The front of a small wooden cottage needs a door that looks like a storybook door. It is decoration and does not open.

Datum: the middle of the door's bottom edge, seen from the front.

- It is glued to a flat beech wall, in a recess 1 mm deep that will be cut to the door's outline plus 0.1 mm.
- Free wall: 28 mm wide and 34 mm high from the datum.
- It carries a turned knob 3.5 mm to the left and 16.5 mm up. The knob has a peg of 2.9 mm diameter, 2.7 mm long, under a shoulder 4.6 mm across.
- The peg must not touch the wall behind.
- Children's fingers reach it; rooms may be damp.
- 300 a year.

Beech matches the wall, so with its grain laid the same way as the wall's the door moves with it in damp air and reads by its shape and shadow.

It is 4 mm thick. One millimetre sits in the recess and 3 mm stands proud. The 2.7 mm peg ends 1.3 mm short of the wall, so a plain 3 mm through hole will do and its depth needs no control.

The outline narrows from 23.4 mm to a sill of 13.6 mm and closes in a round top at 31 mm, within the free wall. It is a chain of tangent arcs. The tightest has a radius of 3.5 mm, and there are no inside corners, so an ordinary cutter follows both the door and its recess. The front edge is rounded to 1.5 mm for fingers.

Hole, outline and rounding all come from the front, in one set-up on the router.

CAD program (build123d, mm):

```python
"""Door."""

from functools import cache
from math import cos, radians, sin
from build123d import *

DOOR_SILL = 13.6
DOOR_T = 4
DOOR_R = 1.5
DOOR_ARCS = [(3.5, 79), (80, 12)]
KNOB_AT = (-3.5, 16.5)
KNOB_PEG = 3


def heading(degrees_):
    return Vector(cos(radians(degrees_)), sin(radians(degrees_)))


def walk(start, course, arcs):
    """The point and the course at the end of a chain of arcs."""
    point = Vector(start)
    for radius, turn in arcs:
        point += heading(course + turn / 2) * 2 * radius * sin(radians(abs(turn) / 2))
        course += turn
    return point, course


def to_middle(start, course, arcs, last_course=180):
    """The chain with one more arc, which ends square to the line x = 0."""
    point, course = walk(start, course, arcs)
    return [*arcs, (point.X / sin(radians(abs(last_course - course))), last_course - course)]


def draw_arcs(start, course, arcs):
    """Draws a chain of arcs in the open BuildLine and gives its end."""
    for k, (radius, turn) in enumerate(arcs):
        point, way = walk(start, course, arcs[:k])
        JernArc(point, heading(way), radius, turn)
    return walk(start, course, arcs)[0]


def mirrored_outline(start, course, arcs, last_course=180):
    with BuildSketch() as sketch:
        with BuildLine():
            if start[0]:
                Line((0, start[1]), start)
            draw_arcs(start, course, to_middle(start, course, arcs, last_course))
            mirror(about=Plane.YZ)
        make_face()
    return sketch.sketch


@cache
def door_outline(gap=0):
    return mirrored_outline((DOOR_SILL / 2, -gap), 0, [(r + gap, turn) for r, turn in DOOR_ARCS])


with BuildPart() as door:
    extrude(door_outline(), DOOR_T, dir=(0, 0, 1))
    fillet(door.faces().sort_by(Axis.Z)[-1].edges(), DOOR_R)
    with Locations((*KNOB_AT, DOOR_T)):
        Hole(KNOB_PEG / 2)

result = door.part
```
